- Holds a rear-view mirror out beside a rover's mast, left or right.
- Datum: the outer face of a steel foot plate, where the stalk starts, square to the plate.
- The mirror, 0.8 kg, has a socket for a 14 mm upright stalk, 20 mm deep. The stalk's tip must stand 306 mm out and 75 mm up.
- A steel brace from the foot plate meets the stalk's underside 195 mm out.
- Someone will grab the mirror when climbing on: allow 500 N downward at the tip.
- It lives outdoors and shakes with the vehicle.
- One shape should serve both sides; four a year in all.

The socket fixes the diameter, so strength has to come from the steel. Beyond the brace the stalk is free for 111 mm. There 500 N gives 55 N m, and a 14 mm round (269 mm³) sees 206 MPa. S235 would leave little in hand, so I take S355 rod, which also welds well to plate and brace.

The stalk is one rod with one bend, 306 mm out and 75 mm up. A 30 mm radius on the centre line is gentle enough for cold bending and leaves 45 mm of straight tip, 25 mm more than the socket takes. Because the bend lies in one plane, turning the stalk half round makes the other side's.

The brace helps little against a fore-and-aft pull. Without it the root yields at about 310 N (355 MPa × 269 mm³ / 306 mm), so a hard fore-and-aft knock will bend the stalk.

The model, in CadQuery:

```python
"""Mirror stalk."""

import cadquery as cq

SLOT30_SIDE = 30
MAST_X = 228
MIRROR_X = 555
MIRROR_ROD = 14
MIRROR_RISE = 75
MIRROR_BEND = 30
MIRROR_FOOT = (60, 180, 6)


def make_bent_rod(d, bend, reach, rise):
    path = (
        cq.Workplane("XZ")
        .moveTo(0, 0)
        .lineTo(reach - bend, 0)
        .tangentArcPoint((reach, bend), relative=False)
        .lineTo(reach, rise)
    )
    return cq.Workplane("YZ").circle(d / 2).sweep(path)


STALK_X = MAST_X + SLOT30_SIDE / 2 + MIRROR_FOOT[2]

reach = MIRROR_X - STALK_X

result = make_bent_rod(MIRROR_ROD, MIRROR_BEND, reach, MIRROR_RISE)
```
